A small motor spindle needs 3,000 nuts a year that push a collet into the shaft's taper, draw it out again when loosened, and run at 60,000 rpm in coolant. Measured back from the collet's front face, the collet's head widens at 30 degrees a side from 7.67 to 9.4 mm over 1.5 mm, followed by an 8.2 mm groove up to 3.1 mm; the shaft starts at 5.3 mm with an M12x0.75 outside thread and steps up to 13 mm at 12.1 mm. The nut must be able to close 1.5 mm further and still stay ahead of 14.5 mm, pass 6 mm tools, fit within 18 mm diameter, and take 8 Nm from a 14 mm spanner 2.5 mm thick, which puts 3.8 kN on the collet.

The 14 mm spanner decides the wall: over the M12 thread it leaves 1.0 mm. Four flats sit in a 3 mm wide waist, where the section is 60 mm². Just behind the seat it is 50 mm², so 3.8 kN gives 76 MPa there. Hardened stainless 420 carries that easily and resists wear on the ground 30 degree seat.

Thread and seat are turned in one chucking, so the nut pushes the collet squarely. A 13.25 mm counterbore at the back passes over the shaft's 13 mm step, which gives the 1.5 mm of travel.

To draw the collet out, a lip reaches into its groove. The lip's bore is 9.2 mm, set 0.35 mm off centre, so on one side it stands 4.25 mm from the axis and catches the 4.7 mm radius head by 0.45 mm. The collet can be tilted in and snaps past. At 60,000 rpm an off-centre lip would shake, so a 12 mm recess beside it is offset 0.14 mm the other way.

CAD program (CadQuery, mm):

```python
"""Collet nut."""

from math import radians, tan
import cadquery as cq

HEAD_TAPER = 2 * tan(radians(30))
HEAD_D = 9.4
HEAD_L = 1.5
FACE_D = HEAD_D - HEAD_TAPER * HEAD_L
M12, NOSE_PITCH = 12, 0.75
NOSE_D = 13
NUT_D, NUT_TIP_D, NUT_CONE, NUT_L, NUT_FLATS = 15.8, 11.4, 3.7, 12.4, 14
WAIST_D, WAIST_Z, WAIST_W = 15.3, 4.5, 3
WAIST = [(NUT_D, WAIST_Z - 0.25), (WAIST_D, WAIST_Z), (WAIST_D, WAIST_Z + WAIST_W), (NUT_D, WAIST_Z + WAIST_W + 0.25)]
NUT_MOUTH, RECESS_D, RECESS_Z, RECESS_W = 7.9, 10.2, 1.3, 0.8
LIP_D, LIP_W, LIP_OFFSET = HEAD_D - 0.2, 0.7, 0.35  # the collet snaps behind this off-centre lip, which draws it out
LIP_Z, LIP_END = RECESS_Z + RECESS_W, RECESS_Z + RECESS_W + LIP_W
POISE_D, POISE_W = 12, 1  # a second recess, ahead of the flats, balances the lip
POISE_OFFSET, NUT_THREAD_Z = -LIP_OFFSET * (LIP_D / POISE_D) ** 2 * LIP_W / POISE_W, LIP_END + POISE_W
NUT_CORE, LIP_CORE, NUT_BORE, NUT_THREAD_END = M12 - NOSE_PITCH, 8.4, NOSE_D + 0.25, 10.6
NUT_SEAT = [(NUT_MOUTH, (NUT_MOUTH - FACE_D) / HEAD_TAPER), (FACE_D + HEAD_TAPER * RECESS_Z, RECESS_Z)]
NUT_CHAMFER, BORE_CHAMFER = 0.4, 0.1

# (diameter, z) points of the outside, going up, and of the inside, going up
OUTSIDE = [(NUT_TIP_D, 0), (NUT_D, NUT_CONE), *WAIST,
           (NUT_D, NUT_L - NUT_CHAMFER), (NUT_D - 2 * NUT_CHAMFER, NUT_L)]
INSIDE = [(NUT_MOUTH, 0), *NUT_SEAT, (LIP_CORE, LIP_Z), (LIP_CORE, LIP_END), (NUT_CORE, LIP_END),
          (NUT_CORE, NUT_THREAD_Z), (M12, NUT_THREAD_Z),
          (M12, NUT_THREAD_END - BORE_CHAMFER), (M12 + 2 * BORE_CHAMFER, NUT_THREAD_END),
          (NUT_BORE, NUT_THREAD_END),
          (NUT_BORE, NUT_L - BORE_CHAMFER), (NUT_BORE + 2 * BORE_CHAMFER, NUT_L)]


def recess(d, z, width, offset=0):
    return cq.Workplane("XY", origin=(offset, 0, z)).circle(d / 2).extrude(width)


# Spanner flats: everything outside a square, over the width of the waist
flats = (
    cq.Workplane("XY", origin=(0, 0, WAIST_Z))
    .rect(2 * NUT_D, 2 * NUT_D)
    .rect(NUT_FLATS, NUT_FLATS)
    .extrude(WAIST_W)
)

nut = (
    cq.Workplane("XZ")
    .polyline([(d / 2, z) for d, z in OUTSIDE + INSIDE[::-1]])
    .close()
    .revolve(360, (0, 0, 0), (0, 1, 0))
    .cut(recess(RECESS_D, RECESS_Z, RECESS_W))
    .cut(recess(LIP_D, LIP_Z, LIP_W, LIP_OFFSET))
    .cut(recess(POISE_D, LIP_END, POISE_W, POISE_OFFSET))
    .cut(flats)
)

result = nut
```
